The metal lid of a slide-in power supply must touch the roof of its bay, so that both share one earth. One contact piece under the lid does this.

Heights are from the lid's underside; x runs back from the service face, y from the case side (mm).

- The lid is 0.8 thick, with two windows 16.5 long (x) and 7.2 wide, centred at x 39, y 18.5 and 29.
- The roof passes 2.2 above the underside. On insertion it travels over the contacts towards the service face.
- Press with at least 1 N at each window.
- An insulating film slopes beneath: 1 below the underside at x 59, 4.8 below at x 32. Do not touch it.
- It must survive repeated insertions and stay bright in indoor air.
- Volume: 200,000 a year.

Two bowed fingers on one plate need a single pressing and a single welding step. Hard 301 stainless strip, 0.2 mm thick, springs without later heat treatment and does not rust indoors. A progressive die cuts and bends it.

The plate lies flat under the lid at x = 51 to 59 and is spot-welded there. The fingers are 6 mm wide, so they clear the windows by 0.6 mm on each side. Their root is on the inner side. The roof therefore strokes from root to free end and cannot snag the tip.

Each bow rises at 28° and is rounded at 4 mm. Its top stands 3.2 mm above the underside, so the roof presses it down by 1 mm. Over a 12 mm lever, 3 × 190,000 × 0.004 / 12³ gives 1.3 N. The root stress is 1.3 × 12 / 0.04, about 400 MPa, which is low for hard strip. The lever counts from the plate's front edge, so a weld spot must sit close behind each finger's root, at x = 52. With the spots at mid-plate the lever would grow to 16 mm and the force fall below the 1 N needed.

The part in CadQuery (millimetres):

```python
"""Grounding spring, placed as in the case: the service face is x = 0, with x negative behind it, and the lid's underside is z = 38.2."""

import math
import cadquery as cq

HEIGHT = 39
T = 0.8  # the lid's sheet
FINGER_Y = (18.5, 29)
FINGER_W = 6
WINDOW_X = -39
SPRING_T, SPRING_R, SPRING_X, FINGER_RISE, FINGER_SLOPE = 0.2, 4, (-59, -51), 3.7, 28  # the fingers stand above the lid, to press on the bay's roof

z, run = HEIGHT - T - SPRING_T / 2, FINGER_RISE / math.tan(math.radians(FINGER_SLOPE))
slope = math.radians(FINGER_SLOPE)
r = SPRING_R + SPRING_T / 2  # bend radius of the middle line
foot = (WINDOW_X - run - r * math.tan(slope / 2), z + r)  # bend centres
crest = (WINDOW_X, z + FINGER_RISE - r / math.cos(slope))
tip = (WINDOW_X + run, z)


def polar(center, radius, angle):
    """A point at an angle from the vertical."""
    return (center[0] + radius * math.sin(angle), center[1] + radius * math.cos(angle))


def bow(d):
    """The points of one side of the finger, at a distance d above its middle line."""
    return [
        (SPRING_X[0], z + d),
        *(polar(foot, d - r, a) for a in (0, -slope / 2, -slope)),
        *(polar(crest, d + r, a) for a in (-slope, 0, slope)),
        polar(tip, d, slope),
    ]


top, bottom = bow(SPRING_T / 2), bow(-SPRING_T / 2)

# spot-welded under the cover
spring = (
    cq.Workplane("XY", origin=(sum(SPRING_X) / 2, sum(FINGER_Y) / 2, z))
    .box(SPRING_X[1] - SPRING_X[0], FINGER_Y[1] - FINGER_Y[0] + FINGER_W + 4, SPRING_T)
    .edges("|Z")
    .fillet(1)
)

for y in FINGER_Y:
    finger = (
        cq.Workplane("XZ", origin=(0, y, 0))
        .moveTo(*top[0])
        .lineTo(*top[1])
        .threePointArc(top[2], top[3])
        .lineTo(*top[4])
        .threePointArc(top[5], top[6])
        .lineTo(*top[7])
        .lineTo(*bottom[7])
        .lineTo(*bottom[6])
        .threePointArc(bottom[5], bottom[4])
        .lineTo(*bottom[3])
        .threePointArc(bottom[2], bottom[1])
        .lineTo(*bottom[0])
        .close()
        .extrude(FINGER_W / 2, both=True)
    )
    spring = spring.union(finger)

result = spring
```
